A robot gripper's two fingers slide on one miniature rail. This part holds the rail over the pinion that drives them.

Datum: the gripper plate's front face and the tool axis; "out" is along the rail.
- Rail: 144 long, 9 wide, 6.5 high, steel. Its underside is 17.5 ahead of the plate. M3 screws at 20 and 60 out, each way.
- The fingers' runners on this rail are 20 wide, and their undersides pass 19.5 ahead.
- The plate has two slots, 14 wide and 0.8 deep, from 29.5 out to the plate's edge at 47, where they are open, with M3 screws from behind at 40 out.
- Pinion: 20 in diameter, ending 12 ahead. Its 9 mm washer and 7.6 mm screw head end 15 ahead.
- Racks run past on both sides, from 8 off the axis, 6 to 12 ahead.
- 6 mm end stops, held by M3 screws, stand 75 out.
- The rail's place sets the racks' mesh with the pinion, so it must be positive.
- Each finger grips with 50 N, 80 ahead of the plate.
- 200 a year.

The bar has to bridge the pinion and still place the rail exactly, so I mill a bridge with two legs from one piece of 6061. The rail's seat and the legs then share one part and no shims.

The legs are 14 mm long and just under 14 wide. They sit in the plate's slots, which fix the bar sideways, and leave 1 mm to the racks. One M3 screw from behind holds each. On top, a shoulder 1.5 mm high runs along one side, 0.5 clear of the runners; the rail is pushed against it before it is screwed down. Slot and shoulder together set the mesh.

The bar is 162 mm long, to carry the end stops at 75 mm. It is 4.5 mm thick, which gives M3 nine turns. The pinion's screw head reaches 2 mm into it, so a pocket 10.5 mm wide and 2.5 deep clears it by 0.5. Only 2 mm of bar is left there, and the steel rail bridges that spot.

The part in CadQuery (millimetres):

```python
"""Rail bar. x runs ahead along the tool axis, with the gripper plate's front face at x = 80.5; y runs out along the rail."""

import cadquery as cq

PITCH = {3: 0.5, 4: 0.7, 5: 0.8, 6: 1, 8: 1.25}
TAP_DRILL = {3: 2.5, 4: 3.3, 5: 4.2, 6: 5, 8: 6.8}
FIT = 0.03  # comes off the bar's width, so that its legs slide into the plate's slots
GRIP_FRONT = 76.5
HAND_PLATE_T = 4
FINGER_TRAVEL = 42
RAIL_BAR_X, RAIL_X, RAIL_BAR_HALF, RAIL_BAR_W, LEG_Y = 93.5, 98, 81, 14, 40
LEG_SUNK = 0.8
MINI_SHOULDER = 1.5
MINI_BLOCK_L = 29
MINI_BLOCK_Y = 15.5
MINI_SCREWS = (-60, -20, 20, 60)
MINI_RAIL_W = 9
SPACER_D = 6
END_STOP_Y = MINI_BLOCK_Y + FINGER_TRAVEL + (MINI_BLOCK_L + SPACER_D) / 2


def on_x(x):
    """The workplane at x, looking ahead, with y and z as its axes."""
    return cq.Workplane("YZ", origin=(x, 0, 0))


def tapped(body, x, points, m, depth):
    """A blind thread, drilled three pitches deeper."""
    return (
        body.copyWorkplane(on_x(x))
        .pushPoints(points)
        .circle(m / 2)
        .cutBlind(depth)
        .copyWorkplane(on_x(x))
        .pushPoints(points)
        .circle(TAP_DRILL[m] / 2)
        .cutBlind(depth + 3 * PITCH[m])
    )


HAND_PLATE_X = GRIP_FRONT + HAND_PLATE_T
LEGS = [(-LEG_Y, 0), (LEG_Y, 0)]
END_STOPS = [(-END_STOP_Y, 0), (END_STOP_Y, 0)]


def make_rail_bar():
    """Its legs sit in the plate's slots, and the rail lies against its shoulder."""
    half, foot = (RAIL_BAR_W - FIT) / 2, HAND_PLATE_X - LEG_SUNK
    bar = (
        on_x(RAIL_BAR_X)
        .rect(2 * RAIL_BAR_HALF, 2 * half)
        .extrude(RAIL_X + MINI_SHOULDER - RAIL_BAR_X)
        .edges("|X")
        .fillet(3)
    )
    rail = (
        on_x(RAIL_X)
        .center(0, (half - MINI_RAIL_W / 2) / 2)
        .rect(2 * RAIL_BAR_HALF, half + MINI_RAIL_W / 2)
        .extrude(MINI_SHOULDER)
    )
    legs = on_x(foot).pushPoints(LEGS).rect(14, 2 * half).extrude(RAIL_BAR_X - foot)
    bar = tapped(bar.cut(rail).union(legs), foot, LEGS, 3, 8)
    return (
        bar.copyWorkplane(on_x(RAIL_X))
        .pushPoints([(y, 0) for y in MINI_SCREWS] + END_STOPS)
        .circle(3 / 2)
        .cutBlind(RAIL_BAR_X - RAIL_X)  # M3
        .copyWorkplane(on_x(RAIL_BAR_X))
        .circle(10.5 / 2)
        .cutBlind(2.5)  # room for the pinion's screw
    )


result = make_rail_bar()
```
